A valve stem is sealed by a soft PTFE ring, 13 mm outside, 9 mm inside and 2.5 mm high once pressed. We need the screwed piece that presses on it and keeps it pressed.

Taking the ball's centre as zero, the ring's top is at 18 mm. The valve's neck is bored 13 mm up to there, then threaded M14 × 1 up to its top at 24.5 mm. The stem, 8.95 mm, passes through and turns 90° about 40 times a day. A handle turns over the neck, with a round hollow of 20 mm diameter and its ceiling at 29 mm.

Tightening torque is 1 N·m, applied with the handle off. The stem must not rub. One atmosphere across the seal, room air, 5 to 40 °C, 200 a year.

The press must be even all round the stem, so nose, thread and bore are turned in one chucking, from brass C360. The hexagon is milled afterwards.

At 1 N·m the gland pushes with about 1000 / (0.2 × 14) = 360 N. The nose, 12.7 mm across with a 9.1 mm bore, has 62 mm² of face, so the ring sees nearly 6 MPa, enough to spread PTFE against stem and neck. The nose is 2.5 mm long with its lead-in cone. The thread above it runs 4 mm. The bore is 0.15 mm wider than the stem.

Only 4.5 mm is free between neck and handle. The hexagon is 4 mm high and 11 mm across flats, leaving 0.5 mm.

PTFE settles under load, so the gland must be able to follow the ring down. With a hexagon of 12 mm across flats it cannot: the corners, 13.9 mm across, meet the neck when the ring is 2.5 mm high. Take-up is then zero, and once the ring is thinner the 1 N·m goes into the neck instead of the ring.

At 11 mm across flats the corners, 12.7 mm across, pass the thread's 12.9 mm bore. A settled ring is pressed again by retightening the gland to 1 N·m, with up to 2 mm of take-up before the lead-in cone meets the end of the neck's thread. The price is a wall of only 0.95 mm at the flats, and each full turn down sinks 1 mm of the hexagon into the neck, out of the spanner's reach.

The part in build123d (millimetres):

```python
"""Gland."""

from build123d import *

FINE_DEPTH = 0.64
NECK_TOP = 24.5
COLLAR_H = 1.5
BOX_Z = 13.5
THRUST_T = 0.5
PACKING_H = 2.5
COLLAR_Z = BOX_Z + THRUST_T
PACKING_Z = COLLAR_Z + COLLAR_H
GLAND_Z = PACKING_Z + PACKING_H
GLAND_D, GLAND_NOSE, GLAND_BORE, GLAND_AF, GLAND_TOP = 14, 2.5, 9.1, 11, 28.5  # M14x1, taken up on the packing to 1 N m; the hexagon's corners pass the neck's thread


def half_section(points, plane=Plane.XZ):
    """The sketch of a turned piece, from (radius, length) corners."""
    with BuildSketch(plane) as sketch:
        with BuildLine():
            Polyline(*points, close=True)
        make_face()
    return sketch.sketch


root, crest = GLAND_D / 2 - FINE_DEPTH, GLAND_D / 2
with BuildPart() as gland:
    revolve(half_section([(0, GLAND_Z), (root, GLAND_Z), (root, GLAND_Z + GLAND_NOSE - FINE_DEPTH), (crest, GLAND_Z + GLAND_NOSE),
                          (crest, NECK_TOP), (0, NECK_TOP)]))
    with BuildSketch(Plane.XY.offset(NECK_TOP)):
        RegularPolygon(GLAND_AF / 2, 6, major_radius=False)
    extrude(amount=GLAND_TOP - NECK_TOP)
    Hole(GLAND_BORE / 2, GLAND_TOP)

result = gland.part
```
